A glass dome closes the laser housing of a mine robot, and this ring holds it down. The housing's face, the datum, is 92 mm across and has twelve M3 threads, 10 deep, on an 84.4 circle, the first at 15°. On it lies the dome's flange, 77 across and 5 thick; above that the glass is a sphere of radius 35.5 centred 6 below the face. The laser's mouth is on the axis, 15 above the face. An O-ring under the flange pushes back until the water's pressure takes over, and the robot may scrape along rock in corrosive water. The glass must never carry the screws' load at one point, and the laser must see out over as much of the dome as possible. Fifteen a year.

The ring must press on the flange and nothing else, so its underside stops 0.2 mm above the housing's face. Inside, a 77.4 mm recess centres it on the flange, and a shoulder from radius 34.6 outward holds the glass all the way round. Twelve M3 screws spread the pull, but if bare metal met the glass, its high spots would take the load, which the glass must never bear. So a nitrile gasket 0.5 mm thick, 69.2 mm inside and 77 mm outside, lies between shoulder and flange. The shoulder is 5.4 mm above the housing's face, which leaves the gasket 0.4 mm and squeezes it by a fifth. I tighten the screws crosswise, a little at a time, until a 0.2 mm feeler just passes under the ring all round.

I turn it from 6061-T6 tube, then drill it on the mill, tumble it and hard anodise it against the water. The outside matches the housing at 92 mm. The screw land is 7.5 mm high, and every other hole has a counterbore 6 across and 2.5 deep.

From the land a cone rises to 12 mm and follows the sphere with 0.7 to 0.9 mm of air, so a scrape near the flange meets metal first. The rim stays 3 mm below the laser's mouth, so even light sent straight sideways passes over it; only above 15 mm would the cone shade it. The dome still stands 17.5 mm proud, and its crown is unprotected.

CAD program (FreeCAD, mm):

```python
"""Bezel."""

import FreeCAD as App
import Part
from FreeCAD import Vector
from math import cos, radians, sin

CUP_R = 46
DOME_FLANGE_R = 38.5
DOME_FLANGE = 5
BEZEL_SCREW_R, BEZEL_T, BEZEL_H, BEZEL_BORE_R, BEZEL_SEAT_R = 42.2, 7.5, 12, 31.5, 34.6
BEZEL_SCREWS = 12
BEZEL_SINK = (6, 2.5)
CLEAR = {3: 3.4, 4: 4.5, 4.2: 4.5, 5: 5.5, 6: 6.6, 8: 9}
Z = Vector(0, 0, 1)


def polar(r, angle, z=0):
    return Vector(r * cos(radians(angle)), r * sin(radians(angle)), z)


def cutter(mouth, d, depth, sink=0, sink_depth=0):
    """The room of one bore."""
    room = Part.makeCylinder(d / 2, depth + 2, mouth + Z, -Z)
    if sink:
        room = room.fuse(Part.makeCylinder(sink / 2, sink_depth + 1, mouth + Z, -Z)).removeSplitter()
    return room


def half_section(outside, inside):
    """The section of a turned piece; both lists are (r, z) from its lower end to its upper."""
    points = [Vector(r, 0, z) for r, z in outside + inside[::-1]]
    return Part.Face(Part.makePolygon(points + points[:1]))


def rim_angles(count):
    return [(k + 0.5) * 360 / count for k in range(count)]


BEZEL_GAP = 0.2  # the ring bears on the dome's flange, not on the cup
BEZEL_GASKET = 0.4  # room for the nitrile gasket between shoulder and flange, 0.5 thick before it is squeezed
BEZEL = ([(CUP_R, BEZEL_GAP), (CUP_R, BEZEL_T - 1), (CUP_R - 1, BEZEL_T), (DOME_FLANGE_R + 0.5, BEZEL_T), (BEZEL_BORE_R + 1.5, BEZEL_H)],
         [(DOME_FLANGE_R + 0.7, BEZEL_GAP), (DOME_FLANGE_R + 0.2, BEZEL_GAP + 0.5), (DOME_FLANGE_R + 0.2, DOME_FLANGE + BEZEL_GASKET), (BEZEL_SEAT_R, DOME_FLANGE + BEZEL_GASKET), (BEZEL_BORE_R, BEZEL_H)])

BEZEL_BOLTS = [cutter(polar(BEZEL_SCREW_R, a, BEZEL_T), CLEAR[3], BEZEL_T, *(BEZEL_SINK if k % 2 else ()))
               for k, a in enumerate(rim_angles(BEZEL_SCREWS))]

ring = half_section(*BEZEL).revolve(Vector(0, 0, 0), Z, 360)
ring = ring.cut(BEZEL_BOLTS)

result = ring
Part.show(result)
```
